The foam headrest roll of a stair chair has raw ends that passengers and attendants can touch; this part covers one of them, 600 a year. The roll's core is a 22 mm steel tube, the foam is 56 mm in diameter with 1 mm of cloth over its middle, and from the foam's end face a steel support plate stands 19 mm further along the tube. It carries no working load beyond knocks and a leaning head, must go on before the roll is fitted between its support plates, and sees sweat, rain and cleaning agents.

The gap between foam and support plate can hold the cap by itself, so it needs no screw or glue. It is 18 mm long in a 19 mm space, and its 22.4 mm bore slides over the tube by hand.

The outside is 58 mm in diameter, the same as the foam with its cloth, so the cap stands level with the cloth. The outer edge is rounded to 12 mm, because it is next to a head and to the attendant's hands. The rim at the foam's end stands 1 mm above the bare foam beyond the cloth, where the same heads and hands can meet it. Left square, it would meet them with a sharp corner, so it is rounded to 1 mm, and the round starts level with the foam.

Black acetal suits the place: it does not rust or soak up cleaning water, it needs no coating, and it machines cleanly. With 600 a year and such a plain round shape, turning and boring from rod is cheaper than paying for a mould. The solid section would also be too thick to mould well.

CAD program (CadQuery, mm):

```python
"""Head cap."""

import cadquery as cq

LINK_D = 22
HEAD_R = 28
HEAD_CAP_L = 18
CLOTH_T = 1


def roll_cap(r, length, crown, rim):
    """crown rounds its outer edge at the far end, rim the one at the foam."""
    bore = LINK_D / 2 + 0.2
    return (
        cq.Workplane("XY")
        .circle(r)
        .extrude(length)
        .faces(">Z").edges().fillet(crown)
        .faces("<Z").edges().fillet(rim)
        .faces(">Z").workplane(origin=(0, 0, length))
        .hole(2 * bore)
    )


def make_head_cap():
    return roll_cap(HEAD_R + CLOTH_T, HEAD_CAP_L, 12, 1)  # its rim stands 1 above the bare foam


result = make_head_cap()
```
